This plate carries a progressive die's cutting stations; 1 mm strip slides over it. 12 a year. Origin: underside, strip centre line; x right, y rearward, strip face z 42.

Press-in cutting inserts, full height: x 102.5–127.5, y ±51; x 27.5–52.5, y ±42; two at x -56 to 10, y ±(28–70).

Guide bushes, 22 mm: (-42,±125), (142,±125). Pilots, 12.9 mm: (65,0), (-35,0).

Sprung lifters from below, with 0.03 mm play in their bores: 16 mm at (30,±59.4), (148,±59.4), 19 mm feet stopping at z 16; 25 mm at (190,0), (-8,0), 28 mm feet stopping at z 15.5.

Shoe, under an 18 mm backing plate: M10 threads (-42,±92), (58,±125), (194,±125); 10 mm dowels (25,-125), (168,105).

Stock guides: M6 through-screws x 176, 204, y ±78; 6 mm dowels y ±65.

Start pin, 6 mm: x 82, sliding y 51–61, on a 12 mm plunger from the rear, z 30; its spring seats at y 145.

The anvil starts at x -64. Cutting takes 117 kN; allow for 125 kN.

The block has to hold four inserts and the guiding parts in one exact pattern. All cutting edges are in the inserts, so the block itself only needs to resist wear and dents: O1 at 53 HRC. It is 276 x 290 x 42 mm.

It is milled and drilled soft, hardened and ground. The insert seats, bush holes, pilot holes and lifter bores are then wire-eroded and the dowel holes jig-ground, because hardening would shift them. The seats go right through, so inserts can be knocked out from below. The left ones leave a 6 mm wall, and the block still clears the anvil by 2 mm.

The lifter bores are wider from below, and their shoulders stop the feet. A slot 16 mm long lets the 6 mm start pin move its 10 mm and stops it at both ends; a 12.2 mm cross bore takes the plunger.

M10 heads sink 15 mm, clear of the strip. Two more M10 threads jack the block off its dowels and lift it.

CAD program (FreeCAD, mm):

```python
"""Die block."""

import FreeCAD as App
import Part
from FreeCAD import Vector


def pairs(*spots):
    """Each spot, and its twin across the strip's centre line."""
    return [(x, side * y) for x, y in spots for side in (-1, 1)]


def around(centres, spots):
    return [(cx + x, cy + y) for cx, cy in centres for x, y in spots]


def rect(x0, x1, y0, y1):
    return [(x0, y0), (x1, y0), (x1, y1), (x0, y1)]


def twin(points):
    return [(x, -y) for x, y in reversed(points)]


def boxed(points, margin):
    """The rectangle that clears an outline by a margin."""
    xs, ys = zip(*points)
    return rect(min(xs) - margin, max(xs) + margin, min(ys) - margin, max(ys) + margin)


CLEAR = {6: 6.6, 8: 9, 10: 11}
CBORE = {6: 11, 8: 15, 10: 18}
THREAD = 22  # depth from the top of the stock guides' 6 mm dowel holes, which are 7 mm wide below
SINK = 15  # counterbores of the M10 screws
STRIP_W = 110
PITCH = 50
GAP = 12
CARRIER = 20
BLANK = 100
X_PIERCE = 115
X_NOTCH, X_TRIM = (X_PIERCE - n * PITCH for n in (1.5, 2.5))
CENTRE_D, LEG_D, LEG_Y = 13, 10, 40  # the bracket's holes; the centre one takes the pilots
CUT_GAP = 0.06
PUNCH_R = 1
PILOT_HOLE = CENTRE_D + 2 * CUT_GAP
NOTCH_W, NOTCH_END, OVERLAP = GAP + 1, 36, 2  # a closed slot, wider than the later cuts, so that they cross its edges
NOTCH = rect(X_NOTCH - NOTCH_W / 2, X_NOTCH + NOTCH_W / 2, CARRIER / 2, NOTCH_END)
LEG_CORNER = 6
TRIM_END = -40
TRIM_BACK = 64
TRIM = around([(X_TRIM, 0)], [
    (TRIM_END, BLANK / 2), (-GAP / 2 - LEG_CORNER, BLANK / 2), (-GAP / 2, BLANK / 2 - LEG_CORNER), (-GAP / 2, NOTCH_END - OVERLAP),
    (GAP / 2, NOTCH_END - OVERLAP), (GAP / 2, BLANK / 2 - LEG_CORNER), (GAP / 2 + LEG_CORNER + OVERLAP, BLANK / 2 + OVERLAP),
    (GAP / 2 + LEG_CORNER + OVERLAP, TRIM_BACK), (TRIM_END, TRIM_BACK)])
CUT_X = (-62, 214)
CUT_W = 290
PLATE_CORNER, PLATE_EDGE = 3, 1
DIE_BACKING_T = 18
DIE_T = 42
INNER_BUSH_D = 22
DIE_SCREWS = pairs((-42, 92), (58, 125), (194, 125))
DIE_DOWELS, DIE_EYES = [(25, -125), (168, 105)], [(42, -105), (110, 105)]  # M10 threads jack and lift the block
CUT = dict(pins=pairs((-42, 125), (142, 125)), pilots=[(X_PIERCE - n * PITCH, 0) for n in (1, 3)])
SHEDDERS = CUT["pilots"][1:]
FOOT_T = 4
INSERT_WALL = 6
PIERCING_SPAN = rect(X_PIERCE - CENTRE_D / 2, X_PIERCE + CENTRE_D / 2, -LEG_Y - LEG_D / 2, LEG_Y + LEG_D / 2)
DIE_SEATS = [boxed(span, INSERT_WALL) for span in (PIERCING_SPAN, NOTCH + twin(NOTCH), twin(TRIM), TRIM)]
GUIDE_Y = STRIP_W / 2 + 0.4  # slit coil may be 0.6 over its width
GUIDE_X = 190
GUIDE_SCREWS, GUIDE_DOWELS = ([(-14, y), (14, y)] for y in (78, 65))
DIE_GUIDE_SCREWS, DIE_GUIDE_DOWELS = (pairs(*around([(GUIDE_X, 0)], s)) for s in (GUIDE_SCREWS, GUIDE_DOWELS))
LIFTER_D = 16
LIFTER_NECK = 8
LIFT = 5
LIFTER_DIP = 0.5
FOOT_ROOM = 4
LIFTERS = pairs(*[(x, GUIDE_Y + LIFTER_NECK / 2) for x in (30, 148)])
LIFTER_SPRING = dict(wire=1.5, outer=16, active_coils=5, free_length=38, fitted_length=25)
LIFTER_SINK = LIFTER_SPRING["fitted_length"] + FOOT_T + LIFT - DIE_BACKING_T
STRIP_LIFTERS = [(GUIDE_X, 0)] + around(SHEDDERS, [(27, 0)])
STRIP_LIFTER_D = 25
STRIP_LIFTER_SINK = LIFTER_SINK - LIFTER_DIP
START_D = 6
START_Y = 61
START_STROKE = 10
START_X = X_PIERCE - (PITCH + GAP) / 2 + 1 - START_D / 2
PLUNGER_D = 12
PLUNGER_PLAY = 0.2
PLUNGER_DEPTH = 12
PLUNGER_TIP = 9
PLUNGER_HOLE = CUT_W / 2 - START_Y + PLUNGER_TIP + START_STROKE + 2
START_SLOT = (START_X, START_Y - START_STROKE / 2)
START_SLOT_DEPTH = 8


def prism(points, height):
    corners = [Vector(x, y, 0) for x, y in points]
    return Part.Face(Part.makePolygon(corners + corners[:1])).extrude(Vector(0, 0, height))


def plan(span, width, corner=PLATE_CORNER):
    """A plate's outline, with chamfered corners."""
    x0, x1 = span
    y = width / 2
    return [(x0 + corner, -y), (x1 - corner, -y), (x1, -y + corner), (x1, y - corner),
            (x1 - corner, y), (x0 + corner, y), (x0, y - corner), (x0, -y + corner)]


def slab(points, thickness, edge=PLATE_EDGE):
    """A plate with both rims chamfered."""
    plate = prism(points, thickness)
    rims = [e for e in plate.Edges if abs(e.CenterOfMass.z - thickness / 2) > thickness / 2 - 0.01]
    return plate.makeChamfer(edge, rims)


def holes(spots, d, z, depth):
    """Upright holes from level z: upward, or downward if the depth is negative."""
    return [Part.makeCylinder(d / 2, abs(depth), Vector(x, y, min(z, z + depth))) for x, y in spots]


def sunk(spots, m, top, depth):
    """Through holes for socket screws, counterbored from above."""
    return holes(spots, CLEAR[m], 0, top) + holes(spots, CBORE[m], top, -depth)


def windows(shapes, height, radius=PUNCH_R):
    cutters = []
    for points in shapes:
        block = prism(points, height)
        uprights = [e for e in block.Edges if abs(e.CenterOfMass.z - height / 2) < 0.01]
        cutters.append(block.makeFillet(radius, uprights))
    return cutters


def lifter_bores(spots, d, height, sink):
    """The lifter's foot stops on the shoulder."""
    return holes(spots, d, 0, height) + holes(spots, d + FOOT_ROOM, 0, sink)


def start_slot():
    x, y = START_SLOT
    r = (START_D + PLUNGER_PLAY) / 2
    end = (START_D + START_STROKE) / 2
    straight = end - r
    a = Vector(x + r, y - straight, DIE_T)
    b = Vector(x + r, y + straight, DIE_T)
    c = Vector(x - r, y + straight, DIE_T)
    d = Vector(x - r, y - straight, DIE_T)
    wire = Part.Wire([
        Part.LineSegment(a, b).toShape(),
        Part.Arc(b, Vector(x, y + end, DIE_T), c).toShape(),
        Part.LineSegment(c, d).toShape(),
        Part.Arc(d, Vector(x, y - end, DIE_T), a).toShape(),
    ])
    return Part.Face(wire).extrude(Vector(0, 0, -START_SLOT_DEPTH))


cutters = sunk(DIE_SCREWS, 10, DIE_T, SINK)
cutters += holes(DIE_DOWELS + DIE_EYES, 10, 0, DIE_T)
cutters += holes(CUT["pins"], INNER_BUSH_D, 0, DIE_T)
cutters += holes(CUT["pilots"], PILOT_HOLE, 0, DIE_T)
cutters += windows(DIE_SEATS, DIE_T)
cutters += lifter_bores(LIFTERS, LIFTER_D, DIE_T, LIFTER_SINK)
cutters += lifter_bores(STRIP_LIFTERS, STRIP_LIFTER_D, DIE_T, STRIP_LIFTER_SINK)
cutters += holes(DIE_GUIDE_SCREWS, CLEAR[6], 0, DIE_T)
cutters += holes(DIE_GUIDE_DOWELS, 6, 0, DIE_T)
cutters += holes(DIE_GUIDE_DOWELS, 7, 0, DIE_T - THREAD)
cutters.append(start_slot())
cutters.append(Part.makeCylinder((PLUNGER_D + PLUNGER_PLAY) / 2, PLUNGER_HOLE,
                                 Vector(START_X, CUT_W / 2, DIE_T - PLUNGER_DEPTH), Vector(0, -1, 0)))

result = slab(plan(CUT_X, CUT_W), DIE_T).cut(cutters)
Part.show(result)
```
